A fingertip on the outside of a toy quadcopter's round body works a tiny slide switch inside it through this piece, 100,000 of them a year. From the body's axis and the ground, the switch's lever runs from radius 16.3 to 17.8 mm at height 15.9 to 16.7, is 1.3 mm wide and moves 1.5 mm sideways; it hangs under a board at height 17, which is lowered into place after this piece. The body's wall lies between radius 18.75 and 19.7 mm and has a window 4.5 mm wide, from height 13.5 to 17, whose upper part belongs to a shell that closes last.

The order of assembly shapes this knob: it is laid in the open window first, and the lever then comes down from above. Its fork is therefore open at the top, with a slot 1.4 mm wide for the 1.3 mm lever and a flared mouth. It pushes the lever along and carries nothing else, so no glue is needed. A fingertip also presses inward, and the wall must take that press, not the switch and its solder. The fork therefore starts at radius 16.7 mm, its slot ends at 18.2, and the pad's flat back stands at 19.7. With the fork at 16.5 and the pad's back at 19.85, the fork would meet the switch after 0.2 mm, but the pad would meet the round wall, at the window's edge, only after 0.28 mm. The pad is 7 mm wide, because at either end of its travel it stands 0.75 mm off centre: there a 5 mm pad would miss the window's far edge by 0.5 mm and tip in, while a 7 mm pad overlaps that edge by 0.5 mm and still clears the folded arm beside it by 0.5 mm. The pad lands on both edges after 0.13 mm, where the switch has 0.4 mm of room.

The stem is 3 mm wide. With 1.5 mm of travel it just uses the 4.5 mm window, whose ends take a hard push before the switch does. Inside, the fork is 5.2 mm wide, and outside, the pad is 7 mm. Neither can pass the window, so the closed shells hold the knob.

The pad and its three upright ribs stand 1.7 mm out of the wall, enough for a fingertip. The whole knob is 3.25 mm high, the same all along, and is moulded in ABS in a simple mould that parts at its sole.

CAD program (CadQuery, mm):

```python
"""Flight switch knob."""

import cadquery as cq

FLIGHT_Z = 17.0
MINI_SWITCH = (2.6, 6.7, 1.4)
MINI_LEVER = (1.5, 1.3, 0.8)
SLIDER_X, SLIDER_W, SLIDER_Z = (16.7, 18.25, 19.7, 21.0), (5.2, 3.0, 7.0), (13.6, FLIGHT_Z - 0.15)   # fork, stem and pad of the switch's knob; the pad lands on the wall before the fork meets the switch

SWITCH_Z = FLIGHT_Z - MINI_SWITCH[2] / 2


def make_flight_knob():
    """Rides on the shell's wall, its fork round the switch's lever and its ribbed pad outside; x runs from the body's axis."""
    fork = MINI_LEVER[1] / 2 + 0.05
    floor, top = SWITCH_Z - MINI_LEVER[2], SLIDER_Z[1]
    height = SLIDER_Z[1] - SLIDER_Z[0]

    part = cq.Workplane("XY")
    for start, end, width in zip(SLIDER_X, SLIDER_X[1:], SLIDER_W):
        part = part.union(
            cq.Workplane("XY", origin=(start, 0, SLIDER_Z[0]))
            .box(end - start, width, height, centered=(False, True, False))
        )

    ribs = (
        cq.Workplane("XY", origin=(0, 0, SLIDER_Z[0]))
        .pushPoints([(SLIDER_X[-1] - 0.1, k * 1.7) for k in (-1, 0, 1)])
        .circle(1.0 / 2)
        .extrude(height)
    )
    slot = (
        cq.Workplane("YZ", origin=(SLIDER_X[0], 0, 0))
        .polyline([(-fork, floor), (fork, floor), (fork, top - 0.3), (fork + 0.3, top), (-fork - 0.3, top), (-fork, top - 0.3)])
        .close()
        .extrude(MINI_LEVER[0])
    )
    return part.union(ribs).cut(slot)


result = make_flight_knob()
```
